- Covers the front part of a circuit breaker's cradle, above the arc chutes, and ties the side plates together at the top.
- Positions: x from the cradle's middle, y from its front edge, z from its underside.
- Side plates: inner faces at x = ±210, upper edges at z = 461. Each has a gas window from y = 130 to 310.5 whose upper edge is at z = 446.5; it must stay open. Each has two 4.5 mm holes for this roof's screws, at y = 135 and 231, z = 452.5.
- In front, the terminal carrier ends at y = 121; its front wall, at y = 88, reaches down to z = 425. Below that wall the breaker's contact box fills the middle, out to x = ±130.5 and back to y = 111; the rest of the breaker ends at z = 382. Behind, a slotted roof starts at y = 246.
- When the breaker clears a fault of up to 65 kA, hot gas rises from slots at y = 135 to 241, z = 382. It must leave through the rear roof and the side windows, away from the operator.
- 4,000 are needed a year.

The gas slots lie straight below this roof, so it has no openings. Gas that strikes it can turn to the side windows or back to the slotted roof. A third flange, along the front edge, keeps it from going forward too: without it, an opening 79.5 mm wide and 43 mm high would be left towards the operator on each side of the contact box. The flange is 75 mm high and ends at z = 385, which clears the breaker by 3 mm as it rolls in and out. Above the breaker that leaves a gap of 3 x 420 = 1,260 mm², where the two openings would have 2 x 79.5 x 43 = 6,837 mm². The flange doesn't close the way down beside the breaker: this is 384 mm wide, which leaves a gap of (420 - 384) / 2 = 18 mm to each side plate, some 250 mm high and open to the front. The flange stands some 10 mm from the first slots, so a breaking test at 65 kA must show that no arc strikes over to it, and that the gas which still comes through the gaps above and beside the breaker does the operator no harm. The sheet covers y = 123 to 243, which spans all the slots and leaves 2 and 3 mm to its neighbours.

It is a shallow channel with a deep front flange, of 1.5 mm cold-rolled steel, sheared, punched on a turret press, bent three times and zinc plated. Standard punches make the four holes and cut out the front corners, so 4,000 a year need no tool of their own.

The side flanges fit between the side plates and set them 420 mm apart; the front flange stops 0.5 mm short of each plate, so that it doesn't push them apart. The side flanges are 13 mm high and end at z = 447, half a millimetre above the gas windows; 14 mm would already cover their edge. Tapping screws of 4.2 mm go in from outside and cut their thread in the 3.3 mm flange holes, so nobody has to hold a nut inside the cradle. The top lies 1 mm below the side plates' edges.

The model, in CadQuery:

```python
"""Front roof."""

import cadquery as cq

WIDTH = 426
SIDE_T = 3
INSIDE = WIDTH / 2 - SIDE_T
ROOF_T, ROOF_Z, ROOF_FLANGE = 1.5, 460, 13
FRONT_ROOF_Y = (123, 243)
FRONT_ROOF_SCREWS = [(135, 452.5), (231, 452.5)]
FRONT_FLANGE_Z = 385  # clears the breaker by 3
FRONT_FLANGE_PLAY = 0.5  # to each side plate
CORNER = 4  # notch between the flanges, 1 past their bends


def roof(span, screws):
    start, end = span
    base = cq.Workplane("XY", origin=(0, start, ROOF_Z - ROOF_FLANGE))
    outer = (
        base.box(2 * INSIDE, end - start, ROOF_FLANGE, centered=(True, False, False))
        .edges("|Y and >Z")
        .fillet(2 * ROOF_T)
    )
    inner = (
        base.box(2 * (INSIDE - ROOF_T), end - start, ROOF_FLANGE - ROOF_T, centered=(True, False, False))
        .edges("|Y and >Z")
        .fillet(ROOF_T)
    )
    holes = (
        cq.Workplane("YZ", origin=(-INSIDE, 0, 0))
        .pushPoints(screws)
        .circle(3.3 / 2)
        .extrude(2 * INSIDE)
    )
    return outer.cut(inner).cut(holes)


def front_flange(start):
    """Keeps the arc gas from the operator; below its bend it widens to the side plates."""
    high = ROOF_Z - FRONT_FLANGE_Z
    base = cq.Workplane("XY", origin=(0, start, FRONT_FLANGE_Z))
    outer = (
        base.box(2 * (INSIDE - CORNER), CORNER, high, centered=(True, False, False))
        .edges(">Z and <Y")
        .fillet(2 * ROOF_T)
    )
    inner = (
        cq.Workplane("XY", origin=(0, start + ROOF_T, FRONT_FLANGE_Z))
        .box(2 * (INSIDE - CORNER), CORNER - ROOF_T, high - ROOF_T, centered=(True, False, False))
        .edges(">Z and <Y")
        .fillet(ROOF_T)
    )
    wide = base.box(2 * (INSIDE - FRONT_FLANGE_PLAY), ROOF_T, high - CORNER, centered=(True, False, False))
    return outer.cut(inner).union(wide)


front, back = FRONT_ROOF_Y
result = roof((front + CORNER, back), FRONT_ROOF_SCREWS).union(front_flange(front))
```
